One piece must hold the motor of a toy's driven wheel, carry that wheel and serve as first ring gear. Datum: the wheel's middle plane on its axis, z outward.

- Motor: 20.1 mm across, flats 15.1 apart, 25 long, front face at z = −1.8, with a 6.1 × 1.6 mm boss. A post in the leg meets the 1.5 mm boss at its back, at z = −28.3.
- Leg barrel: bore 25.4, end at z = −11.5. Two 2.3 mm screws arrive at z = −31, y = ±10.1, through recesses 3.9 wide and 1 deep.
- Wheel rim: bore 27.5, from z = −11.2 to −2.1, slipped on from the leg's side.
- Three 15-tooth planets, module 0.5, 25°, on radius 6.75, z = 0 to 3, round a 12-tooth sun.
- Gear cap: meets you at z = 4.8, with three 2 mm screws on radius 16 at 30°, 150° and 270°, and recesses 3.5 wide, 0.9 deep.

Outboard of the rim, stay inside radius 20.5. The wheel carries 60 N. Quantity: 100,000 a year.

Motor, wheel and gear share one axis, so one moulding keeps them concentric. PA6 suits both the journal and the ring's teeth.

The journal is 27.2 mm at its outer end and tapers to 27.0 for draft. Under 60 N it sees 60 / (27.2 × 9.1) = 0.24 MPa. A flange 30.4 mm across keeps the rim on at one end and the barrel's end does so at the other, with 0.3 mm of play at each.

Inboard, a tube fits the barrel with 0.1 mm a side, and the journal's shoulder rests on the barrel's end. Ribs in the tube lie on the motor's flats and stop it turning; the leg's post keeps it from sliding back out. Two slim posts run down beside those flats to the seam, so the leg's screws pull the whole drive home.

Sun plus twice the planet makes a ring of 42 teeth. They are moulded inside a case 26 mm across, with about 2 mm of wall behind them, and chamfered at the mouth where the planets slide in. Three lugs with 3.4 mm spigots take the cap.

The model, in CadQuery:

```python
"""Motor mount. Holds the motor in the shin, carries the wheel on its journal, and is the ring gear of the first stage."""

import math
import cadquery as cq


def sin(degrees):
    return math.sin(math.radians(degrees))


def cos(degrees):
    return math.cos(math.radians(degrees))


def tan(degrees):
    return math.tan(math.radians(degrees))


SEAM, TRACK = 50.5, 163
PILOT = 1.8
SMALL_PILOT = 1.55
SPIGOT, SPIGOT_H = 3.8, 0.8
BARREL_BORE = 25.4
BARREL_END = -11.5
SHIN_SCREW_Y = 10.1
JOURNAL_D = 27.2
MODULE, PRESSURE, BACKLASH = 0.5, 25, 0.1
RING = 42
FACE, CARRIER_T, END_PLAY = 3, 1.4, 0.2
STAGE = FACE + CARRIER_T + 2 * END_PLAY
FLANGE_Z, FLANGE_T = -END_PLAY, 1.6  # the flange's outer face, and its thickness
CASE_R = 13
CASE_SEAM = STAGE
TOOTH_LEAD = 0.6
LUG_AT = 16
LUG_D = 5.4
LUG_START = 30
MOTOR_D = 20.1
MOTOR_FLATS = 15.1
MOTOR_BOSS = 6.1


def pin(d, root, tip, at=(0, 0), draft=0.6):
    """A boss or a core pin, d across at its tip and wider toward its root."""
    height = abs(tip - root)
    base = cq.Plane(origin=(*at, root), xDir=(cos(40), sin(40), 0), normal=(0, 0, math.copysign(1, tip - root)))
    if not draft:
        return cq.Solid.makeCylinder(d / 2, height).moved(cq.Location(base))
    return cq.Solid.makeCone(d / 2 + height * tan(draft), d / 2, height).moved(cq.Location(base))


def block(x0, x1, y0, y1, root, tip, draft=0.75):
    grow = 2 * abs(tip - root) * tan(draft)
    width, depth = abs(x1 - x0), abs(y1 - y0)
    return (
        cq.Workplane("XY", origin=((x0 + x1) / 2, (y0 + y1) / 2, root))
        .rect(width + grow, depth + grow)
        .workplane(offset=tip - root)
        .rect(width, depth)
        .loft(ruled=True)
    )


def web(d, a, b, root, tip, draft=0.6):
    """A boss at a that is joined to the wall beyond b, or a slot from a to b."""
    grow = 2 * abs(tip - root) * tan(draft)
    length = math.dist(a, b) + d
    angle = math.degrees(math.atan2(b[1] - a[1], b[0] - a[0]))
    return (
        cq.Workplane("XY", origin=((a[0] + b[0]) / 2, (a[1] + b[1]) / 2, root))
        .slot2D(length + grow, d + grow, angle)
        .workplane(offset=tip - root)
        .slot2D(length, d, angle)
        .loft(ruled=True)
    )


def spun(*profile):
    """A closed outline of (radius, z) points turned about z."""
    return cq.Workplane("XZ").polyline(list(profile)).close().revolve(360, (0, 0, 0), (0, 1, 0))


def screw_spigot(at, seam, way):
    return pin(SPIGOT, seam + way * 0.5, seam - way * SPIGOT_H, at, 0)


def screw_pilot(at, seam, way, depth, d=PILOT):
    return pin(d - 2 * depth * tan(0.55), seam - way, seam + way * depth, at, 0.55)


def polar(radius, count, start=0):
    return [(radius * cos(start + 360 * k / count), radius * sin(start + 360 * k / count)) for k in range(count)]


def teeth(count, tip, root, thicker, z):
    """An involute gear's outline at z with a tooth on +x; tip and root in modules beyond and under the pitch circle."""
    pitch = MODULE * count / 2
    base, outer, inner = pitch * cos(PRESSURE), pitch + tip * MODULE, pitch - root * MODULE
    middle_r = (max(inner, base) + outer) / 2 - 0.1 * MODULE

    def involute(r):
        a = math.acos(base / r)
        return math.degrees(math.tan(a) - a)

    def half(r):
        return 90 / count + math.degrees(thicker / 2 / pitch) + involute(pitch) - involute(max(r, base))

    def spot(r, angle):
        return (r * cos(angle), r * sin(angle))

    outline = cq.Workplane("XY", origin=(0, 0, z)).moveTo(*spot(inner, -half(inner)))
    for k in range(count):
        middle, after = 360 * k / count, 360 * (k + 1) / count
        outline = (
            outline.threePointArc(spot(middle_r, middle - half(middle_r)), spot(outer, middle - half(outer)))
            .lineTo(*spot(outer, middle + half(outer)))
            .threePointArc(spot(middle_r, middle + half(middle_r)), spot(inner, middle + half(inner)))
            .lineTo(*spot(inner, after - half(inner)))
        )
    return outline.close()


def ring_gap(floor, mouth):
    """The room inside a ring gear, whose teeth are chamfered at its mouth."""
    way, root, tip = math.copysign(1, floor - mouth), MODULE * (RING / 2 + 1.3), MODULE * (RING / 2 - 1)
    lead = spun((0, mouth), (root, mouth), (tip, mouth + way * TOOTH_LEAD), (0, mouth + way * TOOTH_LEAD))
    return teeth(RING, 1.1, 0.8, BACKLASH / 2, mouth).extrude(floor - mouth).union(lead)


face, foot = FLANGE_Z - FLANGE_T, SEAM - TRACK / 2
screws, lugs = [(0, SHIN_SCREW_Y), (0, -SHIN_SCREW_Y)], polar(LUG_AT, 3, LUG_START)
bore, tube, journal = MOTOR_D / 2 + 0.05, BARREL_BORE / 2 - 0.1, JOURNAL_D / 2

mount = spun(
    (0, face), (bore, face), (bore + 0.24, foot + 6), (tube - 0.2, foot + 6), (tube, BARREL_END), (journal - 0.12, BARREL_END),
    (journal, face), (journal + 1.6, face), (journal + 1.6, FLANGE_Z), (CASE_R + 0.1, FLANGE_Z), (CASE_R, CASE_SEAM), (0, CASE_SEAM),
)

for at in screws:
    mount = mount.union(pin(4.2, face, foot, at, 0.65))

flat = MOTOR_FLATS / 2 + 0.04 + (face - foot - 6) * tan(0.55)
for x in (-4.6, 4.6):
    for side in (1, -1):
        # these lie on the motor's flats
        mount = mount.union(block(x - 0.5, x + 0.5, side * flat, side * 10.4, face, foot + 6, 0.55))

for at in lugs:
    mount = mount.union(web(LUG_D, at, (at[0] * 0.8, at[1] * 0.8), face, CASE_SEAM))
    mount = mount.union(pin(3.4, CASE_SEAM, CASE_SEAM + SPIGOT_H, at, 0))

for at in screws:
    mount = mount.union(screw_spigot(at, foot, 1))

mount = mount.cut(ring_gap(FLANGE_Z, CASE_SEAM))
mount = mount.cut(pin(MOTOR_BOSS + 0.1, face - 1, 1, draft=0))

for at in screws:
    mount = mount.cut(screw_pilot(at, foot, 1, 14))
for at in lugs:
    mount = mount.cut(screw_pilot(at, CASE_SEAM, -1, 7, SMALL_PILOT))

result = mount
```
